A charged spring waits to close a circuit breaker, held by a tooth on its crank. This lever blocks the tooth until a solenoid turns it 14° clockwise.

Front view, mm from the lever's pivot.

- Pivot pin: 21.94 diameter, with 21.5 of length free.
- Crank: axis at (-70, -101). The tooth's upright face at x = -70 pushes right; its tip runs at radius 103, the rim at 88.
- A roller, 24 x 10, meets the tooth. Its 10 x 20 pin sits at (-58, 0).
- Load: 1.7 kN at rest, about 13 kN as the crank lands.
- Push rod: from x = -9, rightward at y = 65; 140 N at most.
- Return spring, 12 across: pushes left on x = 5 at y = 44.
- Stop pin: 10 diameter, at (-14, 32).
- Interlock strut: underside at y = 76 when closing is allowed; otherwise its end, at x = 10 and y = 64 to 74, must block the lever.
- Dry cabinet; 300 a year.

With 1.7 kN on the tooth and 140 N at the push rod, friction decides the design. The roller is level with the pivot and the tooth's face is upright, so the load points straight at the pivot and turns the lever neither way. A sliding nose would ask 1700 x 0.1 x 70/65 = 183 N for friction alone. On the roller's pin it is 5/12 of that.

The lever is laser cut from 20 mm tempered 42CrMo4 plate, and both eyes are reamed. A 10.4 mm slot for the roller leaves two 4.8 mm cheeks. As the crank lands, the pin presses on them with 13,000 / (2 x 4.8 x 10) = 135 MPa. The cheeks end 1.5 mm short of the roller's rim, so the tooth never touches them.

The arm is 18 mm wide and 74 mm high. It passes 2 mm under the raised strut and runs against the end of the lowered one. Turned 14°, the lever lifts the roller by 14 mm, about 1 mm clear of the tooth's path. A pocket 4 mm deep holds the spring.

The part in OpenSCAD (millimetres):

```openscad
// Closing latch. Its forked nose carries the roller on which the crank's tooth rests.

$fn = 96;
eps = 0.01;

ROLLER_FIT = 0.03;
LEVER_T = 20;
CAM = [-305, 1570];
POCKET_D = 14;
POCKET_DEPTH = 4;
POCKET_ROOT = 1;
PAWL_BORE = 22;
LATCH_PIVOT = [CAM[0] + 70, CAM[1] + 101];
LATCH_ARM = 65;
LATCH_SEAT = [5, 44];
ARM_W = 18;
LATCH_ROLLER = [10, 24, 10];
LATCH_SLOT = [34, 10.4, 4.2];
LATCH_NOSE = [CAM[0] + LATCH_ROLLER[1] / 2 - LATCH_PIVOT[0], 0];

x = ARM_W / 2;
end = LATCH_ARM + 9;

module rounded(w, h, r) {
    offset(r = r) square([w - 2 * r, h - 2 * r], center = true);
}

module bore(d, length, at = [0, 0]) {
    translate([at[0], at[1], -eps]) cylinder(d = d, h = length + 2 * eps);
}

// The pocket of a return spring in the edge of a lever; at is the middle of its floor.
module spring_seat(at) {
    translate([at[0], at[1], LEVER_T / 2])
        rotate([0, 90, 0])
            rotate_extrude()
                hull() {
                    square([POCKET_D / 2 - POCKET_ROOT, 2 * POCKET_DEPTH]);
                    translate([0, POCKET_ROOT])
                        square([POCKET_D / 2, 2 * POCKET_DEPTH - POCKET_ROOT]);
                    translate([POCKET_D / 2 - POCKET_ROOT, POCKET_ROOT])
                        circle(POCKET_ROOT);
                }
}

// Rounds the inside corners of an outline.
module blend(radius) {
    offset(r = -radius) offset(delta = radius) children();
}

module nose() {
    hull() {
        circle(13);
        translate(LATCH_NOSE) circle(LATCH_ROLLER[1] / 2 - 1.5);
    }
}

module arm() {
    hull() {
        translate([-x, 0]) square([ARM_W, end - 3]);
        for (side = [-1, 1])
            translate([side * (x - 3), end - 3]) circle(3);
    }
    polygon([[0, 0], [0, 20], [-x, 20], [-20, 0]]);
}

difference() {
    linear_extrude(LEVER_T)
        blend(3) {
            circle(d = 34);
            nose();
            arm();
        }
    translate([LATCH_NOSE[0], 0, LEVER_T / 2])
        rotate([90, 0, 0])
            linear_extrude(2 * ARM_W, center = true)
                rounded(LATCH_SLOT[0], LATCH_SLOT[1], LATCH_SLOT[2]);
    bore(PAWL_BORE, LEVER_T);
    bore(LATCH_ROLLER[0] - ROLLER_FIT, LEVER_T, LATCH_NOSE);
    spring_seat(LATCH_SEAT);
}
```
